- A battery cell's plate stack is parallel, but its moulded SAN container widens upwards. This part fills the room between an end plate and the wall, so that the stack stays together as it swells.
- Datum: middle of the end plate's outer face, level with the container's support ribs; y towards the wall, z up.
- End wall: y = 5.7 mm at z = 0 and 10.1 mm at z = 458. Side walls: x = ±91.2 mm, widening to ±95.6 mm.
- End plate: 174 mm wide, 5 mm thick, from z = 10 to 458 mm. Its feet, 16 mm wide, stand at x = ±68 mm. A metal frame, 4 mm wide at the sides, surrounds an active face of 166 × 436 mm that starts at z = 14.
- The next separator starts at y = -5 mm.
- It goes down into the container with the stack and must not be dragged off it.
- Sulphuric acid must reach the active face. -20 to 55 °C.
- 96,000 a year.

The gap to fill is a wedge, and the plate behind it still needs acid. The packer is therefore an open frame, 3 mm thick, with a window of 166 × 436 mm that matches the active face.

Two upright ribs, 2 mm wide, bear on the wall. They grow from 2.8 to 7.0 mm deep, following its lean. They stand at x = ±85 mm, over the plate's metal frame at 83 to 87 mm, so the wall's push does not land on the active mass. The frame's sides follow the side walls with 0.4 mm of play.

Lips 3 mm deep hold it to the plate and stop 2 mm short of the next separator. Two locate it sideways. A third hooks under the plate's lower edge, between the feet, so friction on the wall cannot pull the packer up as the stack goes in.

It is injection moulded in SAN, which stands the acid and expands with the SAN container. Ribs and lips are drafted to leave the mould.

CAD program (FreeCAD, mm):

```python
"""Packer."""

import math

import FreeCAD as App
import Part
from FreeCAD import Vector

DRAFT = 0.55
SLOPE = math.tan(math.radians(DRAFT))
BOX_W = 207
BOX_D = 230
BOX_H = 640
BOX_WALL = 6.5
POSITIVE_RIB_X = 24
RIB_TOP = 33
POSITIVES, PLATE_PITCH = 9, 21
PLATE_W, PLATE_H = 174, 458
TOP_BAR_H = 8
NEG_T = 5
FRAME_W = 4
FOOT_H = 10
GRID_DRAFT = 5
WINDOW_W, WINDOW_H, WINDOW_Z = PLATE_W - 2 * FRAME_W, PLATE_H - TOP_BAR_H - FOOT_H - FRAME_W, FOOT_H + FRAME_W
STACK_T = POSITIVES * PLATE_PITCH + NEG_T
PACKER_T, PACKER_RIB, PACKER_LIP, PACKER_PLAY = 3, 2, 3, 0.4


def wall_inset(z):
    """How far the container's inner face lies, at this height, within its outline at the lid."""
    return BOX_WALL + (BOX_H - z) * SLOPE


def rectangle(x, y, z, w, h):
    """A wire of w by h, centred on x and z, in the upright plane at y."""
    x0, x1, z0, z1 = x - w / 2, x + w / 2, z - h / 2, z + h / 2
    return Part.makePolygon([Vector(x0, y, z0), Vector(x1, y, z0), Vector(x1, y, z1), Vector(x0, y, z1), Vector(x0, y, z0)])


def tapered_bar(x, z, w, h, root, tip, taper):
    """A bar of w by h at y = root, which narrows by the taper on all sides up to y = tip."""
    inset = 2 * abs(tip - root) * math.tan(math.radians(taper))
    return Part.makeLoft([rectangle(x, root, z, w, h), rectangle(x, tip, z, w - inset, h - inset)], True, True)


foot, head = (BOX_W / 2 - wall_inset(RIB_TOP + z) - PACKER_PLAY for z in (0, PLATE_H))
wall = (BOX_D - STACK_T) / 2 - wall_inset(RIB_TOP)
middle = WINDOW_Z + WINDOW_H / 2

# a clear frame on each end plate, which fills the container's draft
outline = Part.makePolygon([
    Vector(-foot, 0, 0), Vector(foot, 0, 0), Vector(head, 0, PLATE_H), Vector(-head, 0, PLATE_H), Vector(-foot, 0, 0),
])
frame = Part.Face(outline).extrude(Vector(0, PACKER_T, 0))
frame = frame.cut(Part.makeBox(WINDOW_W, PACKER_T + 2, WINDOW_H, Vector(-WINDOW_W / 2, -1, WINDOW_Z)))

# two wedge ribs bear on the wall
within_wall = Part.Face(Part.makePolygon([
    Vector(-BOX_W / 2, 0, 0),
    Vector(-BOX_W / 2, wall, 0),
    Vector(-BOX_W / 2, wall + PLATE_H * SLOPE, PLATE_H),
    Vector(-BOX_W / 2, 0, PLATE_H),
    Vector(-BOX_W / 2, 0, 0),
])).extrude(Vector(BOX_W, 0, 0))
rib_x = (PLATE_W - FRAME_W) / 2
ribs = [
    tapered_bar(x, middle, PACKER_RIB, WINDOW_H, PACKER_T, 4 * PACKER_T, DRAFT).common(within_wall)
    for x in (-rib_x, rib_x)
]

# lips take the plate's sides and its lower edge
lip_x = (PLATE_W + 2 * PACKER_PLAY + PACKER_RIB) / 2
lips = [tapered_bar(x, middle, PACKER_RIB, WINDOW_H, 0, -PACKER_LIP, GRID_DRAFT) for x in (-lip_x, lip_x)]
lips.append(
    tapered_bar(0, FOOT_H - PACKER_RIB / 2 - 0.1, 2 * POSITIVE_RIB_X, PACKER_RIB, 0, -PACKER_LIP, GRID_DRAFT)
)

result = frame.multiFuse(ribs + lips).removeSplitter()
Part.show(result)
```
